- Job: hold one end region of a delivery robot's suspension shaft under the chassis plate. Two per robot, 3,000 a year.
- Datum: underside of the 4 mm steel plate, z = 0, with the shaft's axis at y = 0.
- Shaft: ground 16 mm h9 bar along x, axis at z = -53.6. It must neither turn nor slide.
- Plate: two 6.6 mm holes at y = ±8, screwed from above.
- Outboard, a wheel carrier's plastic bush flange, 24 mm across, runs against the block. Its face is 10.2 mm outboard of the plate's two holes.
- Room: a rocking beam passes 17 mm behind the axis, a swivelling castor 20 mm ahead. Stay 25 mm above the floor, which is at z = -100.
- Load at peak motor torque: 260 N vertical and 210 N fore and aft, at the shaft.
- Indoors, on floors that are mopped.

The fore-and-aft load works on a 53.6 mm lever: 210 × 53.6 = 11.3 N m at the plate. I take 20 x 30 mm aluminium flat bar, sawn to 69 mm, with the 30 mm along the robot. Its section modulus is 3,000 mm³, so bending is about 4 MPa. The 30 mm also gives the 24 mm bush flange a full face and stays inside the 17 mm behind the axis.

Two M6 holes, tapped 14 mm deep, take the plate's screws. Tipping about the block's edge, with the 260 N pulling down 15 mm from that edge, loads the far one with about (11,300 + 260 × 15) / 23 = 660 N, which is little for M6.

The bore is reamed to 16 H7 and chamfered 0.5 mm so that the shaft enters cleanly. Below it 7.4 mm of metal remains. An M6 hole comes up through that for a set screw, which locks the shaft and can be reached from underneath. Sawing, drilling, reaming, chamfering and tapping are all it needs.

The part in CadQuery (millimetres):

```python
"""Shaft block."""

import math

import cadquery as cq

BOTTOM_Z = 100
WHEEL_D = 173
AXLE_Z = WHEEL_D / 2
SHAFT_FLATS = 14
CARRIER = (40, 135, 30)
CARRIER_SLOPE = 30
CARRIER_REACH = 95
CAP_GAP = 0.5
PIVOT_D = 16
BLOCK, BLOCK_SCREW_Y, BLOCK_TAP = (20, 30, 69), 8, 14
SIDES = (-1, 1)

SHAFT_W = SHAFT_FLATS / 2 - CARRIER[2] / 2 - CAP_GAP  # the motor shaft lies so far under the carrier's middle
SLOPE = math.radians(CARRIER_SLOPE)
PIVOT_Z = AXLE_Z - (CARRIER_REACH * math.sin(SLOPE) + SHAFT_W * math.cos(SLOPE))

TAP_DRILL = {2.5: 2.05, 3: 2.5, 4: 3.3, 5: 4.2, 6: 5, 8: 6.8}
LEAD_IN = 0.5
BLOCK_BORE_Z = PIVOT_Z - BOTTOM_Z


def tapped(body, points, diameter, depth):
    """Blind tapped holes, down the -z of the body's workplane."""
    return (
        body.pushPoints(points).hole(diameter, depth)
        .pushPoints(points).hole(TAP_DRILL[diameter], depth + 4)
    )


bore = cq.Workplane("YZ", origin=(0, 0, BLOCK_BORE_Z)).circle(PIVOT_D / 2).extrude(BLOCK[0], both=True)  # H7

block = (
    cq.Workplane("XY")
    .rect(BLOCK[0], BLOCK[1])
    .extrude(-BLOCK[2])
    .cut(bore)
    .edges("%CIRCLE")
    .chamfer(LEAD_IN)
)
block = tapped(
    block.copyWorkplane(cq.Workplane("XY")),
    [(0, s * BLOCK_SCREW_Y) for s in SIDES],
    6,
    BLOCK_TAP,
)
set_screw = cq.Workplane("XY", origin=(0, 0, -BLOCK[2])).circle(3).extrude(BLOCK[2] + BLOCK_BORE_Z)
block = block.cut(set_screw)  # for the set screw

result = block
```
